- Job: drives the idler in a small toy gearbox, slowing it 1.6 to 1.
- Idler: acetal, 16 teeth, module 0.5, 20° pressure angle, 4 mm wide. Its axis is 6.65 mm away.
- Shaft: 2 mm steel with a knurl 0.05 mm over size. The gear goes on from the top and must turn with the shaft.
- Heights from the shaft's collar, on which the gear stops: the idler's teeth run from 0.2 to 4.2 mm, and a fixed cover lies at 4.8 mm. The shaft can rise by 0.3 mm.
- Torque 4.2 mN m in use, at about 740 rpm, and 21 mN m when a child shoves the toy along the floor; both in either direction.
- Greased, indoors, and quiet enough for a living room.
- 100,000 a year.

A ratio of 1.6 against 16 teeth means 10 teeth. Standard gears would then sit 6.5 mm apart, and the axes are 6.65, so the profile is shifted outward by 0.3 modules. That suits so small a gear: the shift lessens the undercut and leaves 1 mm of nylon between the tooth roots and the bore.

It is moulded in PA6, which runs well against the acetal idler. In a shove a tooth takes 21 / 2.5 = 8.4 N. Over 4 mm of width that is 8.4 / (4 x 0.5 x 0.25), about 17 MPa, which is low for nylon.

The 1.98 mm bore grips the knurl and has a lead-in at each end. The 4 mm width covers nearly all of the idler and ends 0.8 mm under the cover. With the shaft fully up, 0.5 mm is left for the gate mark on the top face.

The part in FreeCAD (millimetres):

```python
"""Upper tall gear."""

import math
import FreeCAD as App
import Part
from FreeCAD import Vector

LEAD = 0.3  # lead-in chamfers
PRESSED_D = 1.98
MODULE, BACKLASH = 0.5, 0.07  # backlash comes off each tooth
HIGH_TEETH = 10
HIGH_SHIFT = 0.3  # profile shift of the ten-tooth gear
HIGH_H = 4


def tan(degrees):
    return math.tan(math.radians(degrees))


def polar(r, degrees):
    return Vector(r * math.cos(math.radians(degrees)), r * math.sin(math.radians(degrees)), 0)


def toothed(teeth, root, base, tip, half):
    """A ring of teeth, the first along +x; half(r): half a tooth's angle at that radius. Under the base circle the flanks are radial."""
    start = max(base, root)
    flank = (start, 0.6 * start + 0.4 * tip, tip)
    edges = []
    for k in range(teeth):
        at = 360 * k / teeth
        rising = [polar(r, at - half(r)) for r in flank]
        falling = [polar(r, at + half(r)) for r in reversed(flank)]
        if start > root:
            edges.append(Part.LineSegment(polar(root, at - half(start)), rising[0]).toShape())
        edges.append(Part.Arc(*rising).toShape())
        edges.append(Part.LineSegment(rising[-1], falling[0]).toShape())
        edges.append(Part.Arc(*falling).toShape())
        if start > root:
            edges.append(Part.LineSegment(falling[-1], polar(root, at + half(start))).toShape())
        edges.append(Part.LineSegment(polar(root, at + half(start)), polar(root, at + 360 / teeth - half(start))).toShape())
    return Part.Face(Part.Wire(edges))


def gear_outline(teeth, shift=0):
    """Involute teeth of 20 degrees; shifted ones are topped, so that they keep a land."""
    pitch = MODULE * teeth / 2
    base, thickness = pitch * math.cos(math.radians(20)), MODULE * (math.pi / 2 + 2 * shift * tan(20)) - BACKLASH

    def involute(r):
        a = math.acos(min(base / r, 1))
        return math.tan(a) - a

    def half(r):
        return math.degrees(thickness / (2 * pitch) + involute(pitch) - involute(r))

    return toothed(teeth, pitch - MODULE * (1.25 - shift), base, pitch + MODULE * (1 + shift / 2), half)


def through_bore(d, low, high):
    r = d / 2
    bore = Part.makeCylinder(r, high - low - 2 * LEAD, Vector(0, 0, low + LEAD))
    lead_low = Part.makeCone(r + LEAD / 2, r, LEAD, Vector(0, 0, low))
    lead_high = Part.makeCone(r, r + LEAD / 2, LEAD, Vector(0, 0, high - LEAD))
    return bore.multiFuse([lead_low, lead_high])


teeth = HIGH_TEETH
width = HIGH_H
hole = PRESSED_D
shift = HIGH_SHIFT

gear = gear_outline(teeth, shift).extrude(Vector(0, 0, width))
gear = gear.cut(through_bore(hole, 0, width))

result = gear
Part.show(result)
```
